A petrol-electric multicopter carries fuel on both sides of its upper deck. This is the right-hand container, as seen from the front. Datum: deck surface; x right from the craft's middle, seen likewise, y rearward.

- Hold at least 2.5 litres of premixed petrol.
- Room: x from 57 to 155, y from −126 to 195.
- It rests on four rubber pads, 56 × 20 mm and 6 mm high, centred on x = 105 at y = −86, −45, 97 and 167.
- Two 16 mm straps, 1.5 mm thick, pass round it and the deck at y = −45 and 97.
- A push-in rubber pickup enters from above at (86, 56). It needs a 10 mm hole, and its shank is 10.8 mm across and 2.8 mm long.
- A threaded filler neck, 30 mm outside and 22 mm inside, is welded on top. Its cap holds the tank's vent.
- Landings at 2.5 g, from −10 to 40 °C.
- 100 a year, with little money for tooling.

HDPE stands petrol and can be welded to the filler neck. Rotational moulding makes the hollow body in one piece with a cheap tool, which suits 100 a year. It wants an even wall and generous corners.

The body is 90 mm wide, 307 mm long and 115 mm high above its pads. With a 2 mm wall it holds about 2.7 litres and weighs about 0.24 kg (0.127 m² × 2 mm × 0.95 g/cm³). The pickup's shank is 0.8 mm longer than that wall is thick, so it holds and seals by its girth, 10.8 mm in a 10 mm hole.

The cross-section stays the same along the length, so both straps lie flat. They bend round a 44 mm radius at the outer shoulder and 22 mm at the inner one. The side toward the middle stands at x = 60, which leaves room for the strap.

Lengthwise the body runs from y = −120 to 187, which leaves 14 mm of the room free. Petrol swells HDPE by about 2%, which is 6 mm in 307, and rotational moulding can add 1%, or 3 mm, so about 5 mm stays free. A body 315 mm long would hold 0.07 litres more, but with only 6 mm free it could become 3 mm too long.

On top, a 3 mm high stub matches the neck's 30 mm diameter for welding. It is opened to 22 mm after moulding, and the pickup hole is drilled then too.

The model, in CadQuery:

```python
"""Right tank."""

import cadquery as cq

BAY_X = 150
TANK_X, TANK_Y, TANK_H, TANK_WALL = (60, BAY_X), (-120, 187), 121, 2      # petrol and moulding can lengthen it by 9
TANK_RADII, TANK_END_R = (44, 22, 12), 10       # outer shoulder, inner shoulder, bottom
NECK_AT = (99, 22)
NECK_D = 30
NECK_SEAT = 3
NECK_BORE = 22
HOSE_Y = 56
HOSE_X = (38, 86)
PICKUP_D = 10
TANK_PAD = (56, 20, 6)


def tank_body(inset=0):
    """The right tank as moulded, its neck still shut; z = 0 is the upper deck."""
    outer, inner, low = (r - inset for r in TANK_RADII)
    x0, y0, z0 = TANK_X[0] + inset, TANK_Y[0] + inset, TANK_PAD[2] + inset
    x1, y1, top = TANK_X[1] - inset, TANK_Y[1] - inset, TANK_H - inset
    neck = (
        cq.Workplane("XY", origin=(*NECK_AT, TANK_H - 10))
        .circle(NECK_D / 2 - inset)
        .extrude(NECK_SEAT + 10 - inset)
    )
    return (
        cq.Workplane("XY")
        .box(x1 - x0, y1 - y0, top - z0, centered=False)
        .translate((x0, y0, z0))
        .edges("|Y and <Z").fillet(low)
        .edges("|Y and >X and >Z").fillet(outer)
        .edges("|Y and <X and >Z").fillet(inner)
        .faces("<Y or >Y").edges().fillet(TANK_END_R - inset)
        .union(neck)
    )


def make_right_tank():
    countersink = cq.Solid.makeCone(
        NECK_D / 2, 0, NECK_D / 2, pnt=cq.Vector(*NECK_AT, TANK_H - TANK_WALL - 1)
    )
    neck_bore = (
        cq.Workplane("XY", origin=(*NECK_AT, TANK_H + NECK_SEAT))
        .circle(NECK_BORE / 2)
        .extrude(-5)
    )
    pickup = (
        cq.Workplane("XY", origin=(HOSE_X[1], HOSE_Y, TANK_H))
        .circle(PICKUP_D / 2)
        .extrude(-5)
    )
    return (
        tank_body()
        .cut(tank_body(TANK_WALL))
        .cut(cq.Workplane(obj=countersink))
        .cut(neck_bore)
        .cut(pickup)
    )


result = make_right_tank()
```
